We need a tube that joins the foot and the head of an air-released rod clamp and encloses its two jaws. Heights are from its lower end.
- Foot: a 60.34 mm spigot, 10 mm long, held by two 3 mm dowels at 5 mm, square to the rod.
- Rod: 32 mm, crosses at 46 mm and must not touch the tube.
- Jaws: swing out to a 60.4 mm circle, up to 70 mm. Closed, they are 58 mm across and come in from above.
- A loose ring, 60.2 mm across, stands at 76 mm and presses down with up to 2.4 kN.
- Head: seats on the upper end at 126 mm. Its M62 × 1.5 male thread reaches 21 mm down, and air lifts it with 2.4 kN.
- Housing: the tube slides into a 65.12 mm bore.

It works at -10 to 80 °C. Quantity: 500 a year.

Housing bore and jaws leave little wall: 65 mm outside and 60.4 mm inside is 2.3 mm a side. That suits aluminium 6061-T6, turned from tube and anodised.

The thinnest place is behind the M62 thread, 1.5 mm. The head's 2.4 kN over 299 mm² there is only 8 MPa. The thread is 24 mm long, so the 21 mm skirt never bottoms.

A ledge between 72 and 76 mm narrows the bore to 58.8 mm. It carries the loose ring yet lets the closed jaws pass. Over its 4 mm height, 2.4 kN makes about 3 MPa of shear.

The rod openings are 33.6 mm, which leaves 0.8 mm all round, and are bored in one pass. The drilling jig for the dowel holes locates in them, so the foot ends up square to the rod. Those holes are 3.1 mm; the dowels slip through here and grip in the foot.

The model, in CadQuery:

```python
"""Sleeve."""

import cadquery as cq

ROD_D = 32
BLOCK_W = 118  # width and height
ROD_Z = BLOCK_W / 2
EDGE = 0.5
CARTRIDGE_D = 65
SHELL_THREAD_D = 62
SHELL_CORE_D = 60.4
JOINT_Z = 139  # seam between sleeve and cap
SLEEVE_Z = 13  # seam between base and sleeve
SLEEVE_L = JOINT_Z - SLEEVE_Z
SLEEVE_OPENING_D = ROD_D + 1.6  # keeps the cartridge in, and lets it settle clear of the rod
LEDGE_BORE, LEDGE_LOW, LEDGE_Z = 58.8, 85, 89  # carries the spring seat, and lets the jaws pass
SLEEVE_THREAD_L = 24
SEAM = 0.3
PILOT_L = 10
PIN_D = 3
PIN_CLEAR = PIN_D + 0.1
PIN_Z = SLEEVE_Z + PILOT_L / 2

sleeve = (
    cq.Workplane("XY")
    .circle(CARTRIDGE_D / 2)
    .extrude(SLEEVE_L)
    .edges("%CIRCLE")
    .chamfer(SEAM)
    .faces(">Z")
    .workplane(origin=(0, 0, SLEEVE_L))
    .hole(LEDGE_BORE)
)

# Lower end: bore for the base's pilot and the jaws' eyes
sleeve = (
    sleeve.faces("<Z")
    .workplane(origin=(0, 0, 0))
    .hole(SHELL_CORE_D, LEDGE_LOW - SLEEVE_Z)
    .faces("<Z")
    .edges(cq.selectors.RadiusNthSelector(0))
    .chamfer(EDGE)
)

# Upper end: thread for the cap, ledge for the spring seat
sleeve = (
    sleeve.faces(">Z")
    .workplane(origin=(0, 0, SLEEVE_L))
    .hole(SHELL_CORE_D, JOINT_Z - LEDGE_Z)
    .faces(">Z")
    .workplane(origin=(0, 0, SLEEVE_L))
    .hole(SHELL_THREAD_D, SLEEVE_THREAD_L)
)

# Rod openings
sleeve = sleeve.cut(
    cq.Workplane("YZ")
    .center(0, ROD_Z - SLEEVE_Z)
    .circle(SLEEVE_OPENING_D / 2)
    .extrude(CARTRIDGE_D, both=True)
)

# Holes for the dowels
sleeve = sleeve.cut(
    cq.Workplane("XZ")
    .center(0, PIN_Z - SLEEVE_Z)
    .circle(PIN_CLEAR / 2)
    .extrude(CARTRIDGE_D, both=True)
)

result = sleeve
```
